A tyre is wanted for the pedalled front wheel of a child's tricycle: 50,000 a year, no pumping, and quiet on floors and paving.

Sizes are from the axle's centre and the wheel's middle plane.

- Rolling diameter: 254 mm, which sets the distance covered per pedal turn.
- Rim: a channel with a 204 mm floor, 43 mm wide between flanges that are 5 mm high and 2.5 mm thick. Sixteen teeth, 2 mm high, lie across the floor.
- Fork: its inner faces are 42 mm from the middle plane. Above, they close in a half circle of 42 mm radius, centred 108 mm from the axle. Keep more than 12 mm from it, so that no finger is caught.
- Load: 250 N down, and 15 Nm of drive or braking that must not turn the tyre on its rim.
- It is fitted without glue.

No pumping and no glue point to a solid ring that stretches into the rim. Moulded foam does this at low weight, with 25 mm of depth above the channel floor for cushioning.

The bore is 201 mm on a 204 mm floor, so the fitted tyre stays stretched by 1.5%. To get on, it must stretch over the 214 mm flanges, about 6.5%, which foam allows. The bead fills the channel between the flanges and is pressed onto the teeth. The 15 Nm is 147 N at the channel floor, about 9 N a tooth.

The tyre is 56 mm wide, with a crown of 65 mm radius and well-rounded shoulders. The shoulders come closest to the fork's arch and stay a little over 12 mm from it. Two shallow grooves run round the tread, with short swept ones between them. The swept grooves are about 1.5 mm deep, so the soft foam strips from the mould.

The part in CadQuery (millimetres):

```python
"""Front tyre."""

import math
import cadquery as cq

FRONT_R = 127
TYRE_W = 56
FRONT_RIM = 102
RIM_W = 48
FRONT_TREADS = 8
RIM_FLANGE = 5
STRETCH = 1.5
RIB = 2.5


def sin(degrees):
    return math.sin(math.radians(degrees))


def cos(degrees):
    return math.cos(math.radians(degrees))


def bent(path, d):
    """Rod along a path."""
    start = cq.Plane(origin=path.startPoint(), normal=path.tangentAt(0))
    return cq.Workplane(start).circle(d / 2).sweep(path)


outer = FRONT_R
rim = FRONT_RIM
treads = FRONT_TREADS

w, crown, bead, shoulder = TYRE_W / 2, 65, RIM_W / 2 - RIB, rim + RIM_FLANGE - 0.5
side = [(rim - STRETCH, bead - 0.3), (shoulder, bead), (shoulder, w - 3), (shoulder + 2, w - 1), (outer + 1, w + 1)]
outline = [(r, -z) for r, z in side] + side[::-1]
section = (
    cq.Sketch()
    .push([(outer - crown, 0)])
    .circle(crown)
    .reset()
    .polygon(outline + outline[:1], mode="i")
    .reset()
    .vertices("<Y or >Y")
    .fillet(7)
    .reset()
    .vertices("<X")
    .chamfer(1.5)
    .reset()
    .push([(outer - crown + (crown + 0.5) * cos(a), (crown + 0.5) * sin(a)) for a in (-20, 20)])
    .circle(1.2, mode="s")
    .reset()
)
body = cq.Workplane("XZ").placeSketch(section).revolve(360, (0, 0, 0), (0, 1, 0))

pitch, grooves = 360 / treads, []
for side in (-1, 1):
    for marks in (((0, -1), (0.17, 8), (0.5, 18)), ((0.6, 7), (0.7, 12), (0.88, 17))):
        points = []
        for turn, a in marks:
            r, angle = outer - crown + (crown + 0.5) * cos(a), (turn + side / 4) * pitch
            points.append(cq.Vector(r * cos(angle), r * sin(angle), side * (crown + 0.5) * sin(a)))
        groove = bent(cq.Edge.makeThreePointArc(*points), 4)
        grooves += [groove.rotate((0, 0, 0), (0, 0, 1), i * pitch).val() for i in range(treads)]

result = cq.Workplane(obj=body.val().cut(*grooves).clean())
```
